We solder a silicon die, 9 mm across and 0.3 mm thick, over a copper alloy base. Silicon grows about 3 ppm/K and the base about 17, and the assembly goes from cold to a junction of 150 °C at every start. Your piece goes between the two and must keep the base's movement from cracking the die.

Taking the base's floor as datum: the floor is a round recess 9.7 mm across and 0.3 mm deep, which should centre your piece. The die sits on top, on the same axis, fully supported. Up to 1 mm of height is available. All the current, 70 A mean, and all the heat, 91 W, pass through. Both faces are soldered. Plan for 200,000 a year.

The piece has to grow like silicon and still conduct well. Molybdenum does both: about 5 ppm/K and 138 W/mK. It is stiff, so the copper's movement is taken up in the lower solder joint and not in the die. That joint's cycle life has to be tested.

I make it a plain disc 9.5 mm across. It has 0.1 mm a side in the recess and reaches 0.25 mm past the die all round. At 0.7 mm thick it stands 0.4 mm out of the recess and costs 0.7/(0.138 x 71) = 0.07 K/W, about 6.5 K at 91 W.

The disc is blanked warm from rolled strip, because molybdenum tends to crack when sheared cold. Both faces are ground flat so that the solder stays even, and nickel plated, because bare molybdenum does not take solder.

The part in build123d (millimetres):

```python
"""Lower disc."""

from build123d import *

LOWER_D = 9.5
DISC_T = 0.7
ON_FLOOR = (Align.CENTER, Align.CENTER, Align.MIN)
d = LOWER_D
thickness = DISC_T

with BuildPart() as part:
    Cylinder(d / 2, thickness, align=ON_FLOOR)

result = part.part
```
